Please draw the lid of a robot vacuum's dust bin. Datum: middle of the bin's rim, z up, in mm.

The rim is 97.6 (x) by 149.6 (y). From the rim down, ribs up to 2.2 thick stand out from the bin's long sides at y ±66. A foam seal, 1.5 thick, lies under the lid and should be squeezed by 0.4. At the right end the bin has hinge lugs at x ±28.3 to ±31.8, with 2 mm pins on an axis at y -77.9, z 0. At the left end it has a barb, 10 wide, with a flat underside at z -17 and its tip at y 75.85.

A folding handle turns on 2 mm pins at z 5.2, just outside x ±30. It lifts bin and dust, about 5 N with the friction of the bin's seals. Inside, a filter cartridge ends at z -1.5, round x -29, y -21, and must not rise.

The bin stands in a well whose wall is at y 79.5 at z -22. The robot's own lid shuts over it at z 8.5, and dips to z 7.6 above the handle's pins when it is pressed to unlatch. The owner opens the lid with a thumb, over a waste bin, and wants to see how full it is. 60,000 a year.

The owner wants to see the dust, so the lid is clear ABS, injection moulded. It is a 2 mm plate whose underside lies 1.1 mm above the rim, which squeezes the 1.5 mm foam by the 0.4 mm asked for. Two skirts, 10 mm deep, run close to the bin's long sides and keep the lid straight on its seal.

Knuckles inside the bin's lugs make the hinge. The latch at the other end is a tongue 20 mm wide and 1.5 mm thick with a window for the barb. The barb reaches 0.8 mm past the tongue's root, but the tongue's inner face leans outward by 0.2 mm down to the window's lower edge. So it must spring out 0.6 mm over a length of 18 mm, a strain of 1.5 x 1.5 x 0.6 / 18² = 0.4 %, which ABS stands many times. Its end flares outward for the thumb, and the well leaves it too little room to open by itself.

Two eyes on top take the handle's pins. A rib below ends 0.3 mm above the filter cartridge and keeps it down.

CAD program (CadQuery, mm):

```python
"""Bin lid. Hinged at its right end and latched at its left; two skirts keep it flat on the seal.

The lid is drawn about the bin's middle in x and y, with the bin's rim at z = 65.
BIN_X and FILTER_X are measured from the robot's middle, 26 in front of the bin's.
"""

import cadquery as cq

SIDES = (1, -1)  # the two directions along x
THIN = 2
RIB = 1.4
DRAFT = 1  # degrees
HEIGHT = 78
GEAR_PIN = 2
PIN_SEAT = 1.97
BIN_X = (-74.8, 22.8)
BIN_Y = 74.8
BIN_TOP = 65
BIN_LID_Z = 66.1
BIN_SKIRT = 10
BIN_HINGE = (30, -77.9)
BIN_LUG = 3.5
BIN_KNUCKLE = 5
CATCH_WIDE = 20
CATCH_THICK = 1.5
CATCH_Z = 48
BIN_RIB_Y = 66
HANDLE_R = 30
HANDLE_Z = 70.2
FILTER_X = -52.3
FILTER_Y = -21
FILTER_TOP = 63.5

bin_middle = sum(BIN_X) / 2
half, (lug, pin_y), r, top = (BIN_X[1] - BIN_X[0]) / 2, BIN_HINGE, BIN_KNUCKLE / 2, BIN_LID_Z + THIN
inner, outer = BIN_Y + 0.25, BIN_Y + 0.25 + CATCH_THICK

lid = (
    cq.Workplane("XY", origin=(0, 0, BIN_LID_Z))
    .box(2 * half + 4, 2 * BIN_Y + 1.2, THIN, centered=(True, True, False))
    .edges("|Z")
    .fillet(8)
)

skirts = (
    cq.Workplane("XY", origin=(0, 0, BIN_LID_Z))
    .workplane(invert=True)
    .pushPoints([(way * (half + 1.05), 0) for way in SIDES])
    .rect(1.6, 2 * BIN_RIB_Y - 3.2)
    .extrude(BIN_SKIRT, taper=0.6)
)
lid = lid.union(skirts)

eye_side = (
    cq.Workplane("YZ")
    .polyline([(-4.5, BIN_LID_Z), (4.5, BIN_LID_Z), (2, HANDLE_Z + 2.3), (-2, HANDLE_Z + 2.3)])
    .close()
    .extrude(50)
    .edges("|X and >Z")
    .fillet(1.5)
)
eye = (
    cq.Workplane("XY", origin=(HANDLE_R + (0.25 + 3.4) / 2, 0, BIN_LID_Z + 1))
    .rect(3.4 - 0.25, 10)
    .extrude(HEIGHT - BIN_LID_Z - 1, taper=DRAFT)
    .intersect(eye_side)
)
handle_pin = cq.Workplane("YZ", origin=(0, 0, HANDLE_Z)).circle(PIN_SEAT / 2).extrude(HANDLE_R + 4, both=True)
lid = lid.union(eye).union(eye.mirror("YZ")).cut(handle_pin)

knuckle = (
    cq.Workplane("YZ", origin=(lug - 1.5 * BIN_LUG - 0.3, 0, 0))
    .polyline([
        (pin_y + r, BIN_LID_Z),
        (pin_y + 14, BIN_LID_Z),
        (pin_y + 14, top),
        (pin_y + 6, top + 1),
        (pin_y - r, top + 1),
        (pin_y - r, BIN_TOP - r),
        (pin_y + r, BIN_TOP - r),
    ])
    .close()
    .extrude(BIN_LUG)
    .edges("|X and <Z")
    .fillet(r - 0.1)
    .edges("|X and <Y and >Z")
    .fillet(r)
)
hinge_pin = cq.Workplane("YZ", origin=(0, pin_y, BIN_TOP)).circle((GEAR_PIN + 0.15) / 2).extrude(lug, both=True)
lid = lid.union(knuckle).union(knuckle.mirror("YZ")).cut(hinge_pin)

# the latch flares out below its window, for the thumb and to ride over the barb
latch_root = cq.Workplane("XY", origin=(0, BIN_Y, BIN_LID_Z)).box(
    CATCH_WIDE, outer - BIN_Y, THIN, centered=(True, False, False)
)
latch_sides = (
    cq.Workplane("XY", origin=(0, 0, BIN_LID_Z))
    .workplane(invert=True)
    .rect(CATCH_WIDE, 200)
    .extrude(BIN_LID_Z - CATCH_Z + 7, taper=0.6)
)
latch = (
    cq.Workplane("YZ")
    .polyline([
        (inner, BIN_LID_Z),
        (outer, BIN_LID_Z),
        (outer, CATCH_Z - 1.5),
        (outer + 2.4, CATCH_Z - 5),
        (outer + 1.2, CATCH_Z - 5.8),
        (inner + 0.2, CATCH_Z - 2.2),
    ])
    .close()
    .extrude(CATCH_WIDE / 2, both=True)
    .intersect(latch_sides)
)
catch_window = cq.Workplane("XY", origin=(0, BIN_Y - 0.5, CATCH_Z)).box(
    11.2, outer + 1.5 - BIN_Y, 3.4, centered=(True, False, False)
)
lid = lid.union(latch_root).union(latch).cut(catch_window)

# keeps the filter down
filter_rib = cq.Workplane("XY", origin=(FILTER_X - 3 - bin_middle, FILTER_Y, FILTER_TOP + 0.3)).box(
    RIB, 50, BIN_LID_Z - FILTER_TOP - 0.3, centered=(True, True, False)
)
result = lid.union(filter_rib)
```
